- This is the inner, fixed length of a spray drone's arm, from the central frame to a folding hinge. 1,200 are needed a year.
- Positions are distances from the aircraft's centre, along the arm's axis.
- Frame: two plates 50 mm apart. Four 8 mm pillars run between them at 130 and 174 mm, 19 mm to each side of the axis.
- Hinge: a clamp with a 39.8 mm bore, from 372 mm to a stop at 416 mm. An M3 key screw enters from the top at 390 mm.
- A hose comes up through the lower plate at 150 mm, in a grommet 24 mm across. It runs out along the inside with a bundle of leads.
- The leads are tied at 111 mm; stay outboard of that.
- The cover's opening, near 190 mm, is 64 mm wide at mid-height and 62 mm at its top, 27 mm above the axis.
- Load: 140 N upward at 900 mm.
- Wet with farm chemicals.

The frame end needs width for pillars 38 mm apart, while the hinge end has to be round. A hollow casting joins the two without a seam. I choose investment casting in A356 with 1.6 mm walls, painted against the chemicals.

The inner end is a box 62 mm wide and 49.6 mm high, so the plates clamp the pillars and not the thin casting. From 192 to 280 mm it flares down to a 40 mm tube. The inside only widens toward the frame, so the core of the wax pattern draws out that way. The box's sides have 1.5 degrees of draft.

The last 45 mm are turned to 39.75 mm for the clamp. At the inner end of that length the moment is 140 N x 0.529 m = 74 N m, which gives 45 MPa. With the bore central, the tube is stressed most at 280 mm, where the flare ends: 140 N x 0.62 m = 87 N m, which gives 49 MPa. Cast at the tube's 40 mm, the turned end would leave only 0.125 mm a side for the lathe, less than a thin casting of this length can be out of true. So the last 44 mm, which enter the clamp, are cast 42 mm across and leave 1.125 mm a side; the lathe runs 1 mm further, and no ridge stays. The bore stays as cast, so the casting is straightened until the bore's centre at this end is within 0.5 mm of the axis. That leaves at least 1.475 mm - 0.5 mm = 0.975 mm of wall, and raises the 45 MPa to 55 MPa at most. The pillar holes are 8.1 mm, with room for adhesive. A 25 mm hole in the floor clears the grommet, and a 3.1 mm hole on top takes the key screw.

The model, in FreeCAD:

```python
"""Arm root."""

import FreeCAD as App
import Part
from FreeCAD import Vector
from math import radians, tan

HINGE_R = 430  # centre to the hinge faces
PLATE_GAP = 50
PILLAR_D = 8
PILLARS = [(r, t) for r in (130, 174) for t in (-19, 19)]
HOSE_R = 150
TUBE_D = 40
TUBE_END, END_RUN_OUT = TUBE_D - 0.25, 1  # the ends of tubes and roots are turned to size, a little further than they go in
CAST_END = TUBE_D + 2  # the hinge end as cast, with stock for the lathe
ROOT_START, FLARE_START, FLARE_END = 118, 192, 280
ROOT_W, ROOT_H, ROOT_CORNER_R, ROOT_WALL, ROOT_DRAFT = 62, PLATE_GAP - 0.4, 38, 1.6, 1.5
ROOT_HOSE_D = 25  # clears the hose's grommet
SLEEVE_L = 58
HEAD_L = 14
KEEPER_X = {"fixed": -40, "moving": 48}
KEY_HOLE = 3.1


def turned(points):
    """A solid of revolution about z from its (radius, z) outline."""
    outline = [Vector(r, 0, z) for r, z in points]
    face = Part.Face(Part.makePolygon(outline + outline[:1]))
    return face.revolve(Vector(0, 0, 0), Vector(0, 0, 1), 360)


def root_section(x, w, h):
    lean = h / 2 * tan(radians(ROOT_DRAFT))
    points = [(w / 2, 0), (w / 2 - lean, h / 2), (lean - w / 2, h / 2), (-w / 2, 0), (lean - w / 2, -h / 2), (w / 2 - lean, -h / 2)]
    outline = [Vector(x, y, z) for y, z in points]
    return Part.makePolygon(outline + outline[:1])


ROOT_END = HINGE_R - HEAD_L
HINGE_END_L = SLEEVE_L - HEAD_L + END_RUN_OUT


def root_body(wall=0, past=0):
    """Square at the body, flaring down to a round tube. With a wall it is the core, which draws inward."""
    start, end, tube = ROOT_START - past, ROOT_END + past, TUBE_D / 2 - wall
    sections = []
    for x, w, h in ((start, ROOT_W, ROOT_H), (FLARE_START, ROOT_W, ROOT_H), (FLARE_END, TUBE_D + 3, TUBE_D + 2), (end, TUBE_D + 3, TUBE_D + 2)):
        sections.append(root_section(x, w - 2 * wall, h - 2 * wall))
    flats = Part.makeLoft(sections, True, True)

    corner = ROOT_CORNER_R - 1.1 * wall
    flare_start, flare_end = Vector(FLARE_START, corner, 0), Vector(FLARE_END, tube, 0)
    lines = Part.makePolygon([flare_start, Vector(start, corner, 0), Vector(start, 0, 0), Vector(end, 0, 0), Vector(end, tube, 0), flare_end])
    chord = flare_start - flare_end
    inward = Vector(-chord.y, chord.x, 0).normalize()
    middle = (flare_start + flare_end) * 0.5 + inward * 2.5
    flare = Part.Arc(flare_end, middle, flare_start).toShape()
    profile = Part.Face(Part.Wire(lines.Edges + [flare]))
    body = profile.revolve(Vector(0, 0, 0), Vector(1, 0, 0), 360)
    return body.common(flats)


def sized_end(length):
    """Outline of a turned tube end, as (radius, distance from the end)."""
    return [(TUBE_END / 2 - 0.3, 0), (TUBE_END / 2, 0.3), (TUBE_END / 2, length - 0.5), (TUBE_D / 2, length)]


def end_waste(length):
    """What the lathe takes off a tube's end, which lies on z = 0."""
    return turned([*sized_end(length), (TUBE_D, length), (TUBE_D, 0)])


root = root_body()
cast_end = Part.makeCylinder(CAST_END / 2, SLEEVE_L - HEAD_L, Vector(ROOT_END, 0, 0), Vector(-1, 0, 0))
root = root.fuse(cast_end).removeSplitter()  # in the wax die; the lathe takes it off again
root = root.cut(root_body(ROOT_WALL, 5))
hinge_end = App.Placement(Vector(ROOT_END, 0, 0), App.Rotation(Vector(0, 1, 0), -90))
root = root.cut(end_waste(HINGE_END_L).transformed(hinge_end.toMatrix()))
for x, y in PILLARS:
    root = root.cut(Part.makeCylinder(PILLAR_D / 2 + 0.05, PLATE_GAP, Vector(x, y, -PLATE_GAP / 2)))
root = root.cut(Part.makeCylinder(ROOT_HOSE_D / 2, ROOT_H, Vector(HOSE_R, 0, -ROOT_H)))
root = root.cut(Part.makeCylinder(KEY_HOLE / 2, TUBE_D, Vector(HINGE_R + KEEPER_X["fixed"], 0, 0)))

result = root.removeSplitter()
Part.show(result)
```
